A folding arm is locked by a sprung pin that rises into an aluminium cap. We need the push button that drives the pin out and shows the user, at a glance, that it is home.

Heights are from the cap's outer face. On the button's axis the cap has a well of 5.8 mm diameter and 0.7 mm depth, then an eye of 2.7 mm through a 0.7 mm web, then a bore from below that is 4.4 mm wide at its top. The locked pin's flat tip stands 3.8 mm below the face. It must go down exactly 2 mm to free the arm, and no further; as parts wear it may rise up to 1.4 mm. A collar with a 2 mm bore, 1 mm high, is pressed on from below to keep the button in; its underside rests on the pin.

The spring pushes back with 4.4 N, rising to 6.3 N. Gloved thumbs, dirt, drizzle. 800 a year.

A small round part that is pushed thousands of times in a wet aluminium hole wants stainless steel. 303 turns cleanly.

From the bottom: a 2.02 mm stub, 1 mm long, takes the collar with 0.02 mm of press. A 2.6 mm stem runs in the 2.7 mm eye. Above it a 5.5 mm body fits the well with 0.15 mm a side. The body's underside stands 2 mm above the well's floor when locked, so it lands there after exactly the 2 mm of travel.

The head is 6.4 mm across, with a 0.3 mm chamfer for the thumb. It stands 3.6 mm proud when locked and 1.6 mm when down, a difference that can be seen and felt. At full travel the head's rim still clears the cap by 0.5 mm, so the body alone makes the stop.

The pin only pushes the button up. With the arm unlocked, nothing but its own 0.7 g would bring it down, and grit or turning the cap over could leave it standing as if locked. So a light cone spring sits round the stem, between web and collar, with its wide end up, so that the bore centres that end and the stem the other: two turns of 0.2 mm stainless wire, 4.2 mm outside at the wide end, 2.8 mm inside at the narrow one, 5 mm long when free, nesting flat to 0.2 mm. It holds the button down with about 0.2 N, where the weight alone gives 0.007 N. When locked it takes 0.5 N from the 4.4 N under the pin; after the full 1.4 mm of rise it takes about 1.2 N from the 3.1 N left there, so the pin still rises. The cap's designer is asked to take the 4.4 mm bore 0.2 mm deeper for it, which leaves 0.5 mm of web and keeps the 1.4 mm of rise. The spring goes in from below before the collar, and its narrow end must not be caught under the stem's shoulder when the collar is pressed on. Grit can still jam the button, so each arm must also be tried by hand before use.

CAD program (CadQuery, mm):

```python
"""Lock button, locked, with its head up. z = 0 is the arm's centre line; the cap's outer face lies at z = 13.5."""

import cadquery as cq

LOCK_TOP = 9.7
LOCK_LIFT = 2
LOCK_LEAD = 0.2
BUTTON_D, BUTTON_HEAD, BUTTON_TOP, BUTTON_CHAMFER = 5.5, (6.4, 1.1), 17.1, 0.3
BUTTON_STEM = 2.6
BUTTON_STOP = 12.8
COLLAR_BORE = 2
COLLAR_H = 1
PRESS = 0.02


def turned(profile):
    """A round piece from its half section (radius, z)."""
    return cq.Workplane("XZ").polyline(profile).close().revolve(360, (0, 0), (0, 1))


body, (head, height), stem, spigot = BUTTON_D / 2, BUTTON_HEAD, BUTTON_STEM / 2, (COLLAR_BORE + PRESS) / 2
low, shoulder = BUTTON_STOP + LOCK_LIFT, LOCK_TOP + COLLAR_H

# drawn locked: the pin pushes it up, and a cone spring round the stem, a piece of its own, brings it down
button = turned([
    (0, LOCK_TOP),
    (spigot - 0.15, LOCK_TOP),
    (spigot, LOCK_TOP + 0.15),
    (spigot, shoulder),
    (stem, shoulder),
    (stem, low),
    (body - LOCK_LEAD, low),
    (body, low + LOCK_LEAD),
    (body, BUTTON_TOP - height),
    (head / 2, BUTTON_TOP - height),
    (head / 2, BUTTON_TOP - BUTTON_CHAMFER),
    (head / 2 - BUTTON_CHAMFER, BUTTON_TOP),
    (0, BUTTON_TOP),
])

result = button
```
